This bush guides a piston's tail rod and parts two air spaces. Datum: its front face, flush with the aluminium end block that holds it.
- Housing: 15 H7, 12 mm deep from the datum, with a shoulder round an 11 mm bore behind it.
- Rod: 9.9 mm, hardened and ground, sliding 12 mm. Play is wanted, since the covers may be slightly out of line. A narrower waist on the rod enters the rear of the bush on the forward stroke, and comes within 5 mm of the datum.
- An O-ring, 9.5 × 1.5 mm, must seal on the rod, ahead of that waist.
- Air at up to 0.8 MPa from behind, with none in front, tries to push the bush out.
- Greased; up to 60 °C; two million cycles.
- 1,200 a year.

A hardened rod runs well on phosphor bronze, and the shape is all round, so the bush is turned and bored from bar in one set-up.

It holds by its press fit alone. I turn the outside to 15 s7, which gives at least 0.010 mm of grip in the H7 housing. Aluminium grows more than bronze: at 60 °C the fit loses 15 × 40 × 5.6 × 10⁻⁶ = 0.003 mm and stays tight. The air pushes on 98 mm², so with 79 N at 0.8 MPa.

The bore is 10 mm, 0.1 mm over the rod, which takes up the covers' misalignment. The O-ring's groove is 2 mm wide and 1.2 mm deep, centred 2.5 mm from the front, where the rod's waist never comes at work. The bush fills the full 12 mm depth. Less the groove and the front chamfer, 9.6 mm of its bore guides the rod, and less than that once the waist has come in on the forward stroke. A 0.4 mm chamfer outside at the rear starts the pressing, and one in the bore at the front leads the rod in.

The model, in CadQuery:

```python
"""Tail bush."""

import cadquery as cq

EDGE = 0.4
BUSH_GRIP = 0.04
TAIL_D = 10
GLAND_W = 2
GLAND_DEPTH = 1.2
TAIL_BUSH_D, TAIL_BUSH_DEPTH, TAIL_GLAND_X = 15, 12, 2.5

r, bore, length = (TAIL_BUSH_D + BUSH_GRIP) / 2, TAIL_D / 2, TAIL_BUSH_DEPTH

gland = (
    cq.Workplane("YZ", origin=(TAIL_GLAND_X - GLAND_W / 2, 0, 0))
    .circle(bore + GLAND_DEPTH)
    .extrude(GLAND_W)
)

bush = (
    cq.Workplane("XY")
    .polyline([(0, bore + EDGE), (EDGE, bore), (length, bore), (length, r - EDGE), (length - EDGE, r), (0, r)])
    .close()
    .revolve(360, (0, 0, 0), (1, 0, 0))
    .cut(gland)
)

result = bush
```
